Clamping a cable lug to the end of a copper rod at 21 kN is this stud's job, and it is screwed into the rod from its free end before the lug arrives. Taking the rod's end face as z = 0, the rod offers a seat 19 mm across and 3.5 mm deep, then an M16 thread from z = −9 to −32; on the other side come an 8 mm palm with a 13 mm hole, a 3 mm washer, an M12 nut 10.8 mm high, and a cap-like insert with an M12 thread from z = 21.8 to 33.8 and a floor at 36.8. The joint sits in a closed, greased cavity, goes through heat cycles and is undone for service; 20,000 a year.

Two threads are fixed, M16 below and M12 above, so the stud is stepped. At 21 kN the M12's 84.3 mm² carries 249 MPa, 0.55 of the 450 MPa yield of cold-worked 304.

A collar 18.5 mm across and 3 mm thick stops the stud in its seat. Its top stays 0.5 mm below the rod's face, so the palm presses on copper and not on steel. The foot reaches z = −28.5 and gives 18 mm of full thread in the soft rod.

The M12 end reaches z = 35, 1.8 mm short of the insert's floor. Its 6 mm key socket is 8 mm deep and ends at z = 27, beyond the nut, so the part stretched by the nut is solid.

Cold heading forms collar, step and socket without swarf, and both threads are rolled. For that the blanks are near pitch diameter, 14.7 and 10.9 mm, with a coned step under the M12 shank.

The model, in FreeCAD:

```python
"""Stud."""

import math

import FreeCAD as App
import Part
from FreeCAD import Vector

M12 = 12
M12_BLANK = 10.9
M12_POINT = 9.5
M16 = 16
M16_BLANK = 14.7
M16_POINT = 13
STUD_IN, STUD_OUT, STUD_NECK = 28.5, 35, 7
KEY_PLAY = 0.1  # of the socket over its ISO 2936 hexagon key
COLLAR_D, COLLAR_T, STUD_KEY, STUD_KEY_DEPTH = 18.5, 3, 6 + KEY_PLAY, 8
ROD_SEAT_DEPTH = 3.5


def outline(*corners):
    """A closed section."""
    points = [Vector(x, 0, z) for x, z in corners]
    return Part.Face(Part.makePolygon(points + points[:1]))


def stud_section(big, small):
    """Half the stud, with these radii over its two threads; z = 0 is the rod's contact face."""
    collar, top = COLLAR_D / 2, COLLAR_T - ROD_SEAT_DEPTH
    foot, tip, neck, shank = M16_POINT / 2, M12_POINT / 2, M16_BLANK / 2, M12_BLANK / 2
    return [(0, -STUD_IN), (foot, -STUD_IN), (big, big - foot - STUD_IN), (big, -STUD_NECK), (neck, -STUD_NECK),
            (neck, -ROD_SEAT_DEPTH), (collar, -ROD_SEAT_DEPTH), (collar, top), (M12 / 2, top), (shank, top + 1),
            (shank, STUD_NECK), (small, STUD_NECK), (small, STUD_OUT - small + tip), (tip, STUD_OUT), (0, STUD_OUT)]


stud = outline(*stud_section(M16 / 2, M12 / 2)).revolve(Vector(0, 0, 0), Vector(0, 0, 1), 360)

key_radius = STUD_KEY / 2 / math.cos(math.pi / 6)  # to a corner
key_corners = [Vector(key_radius * math.cos(math.radians(a)), key_radius * math.sin(math.radians(a)), STUD_OUT)
               for a in range(0, 360, 60)]
key = Part.Face(Part.makePolygon(key_corners + key_corners[:1])).extrude(Vector(0, 0, -STUD_KEY_DEPTH))

result = stud.cut(key)
Part.show(result)
```
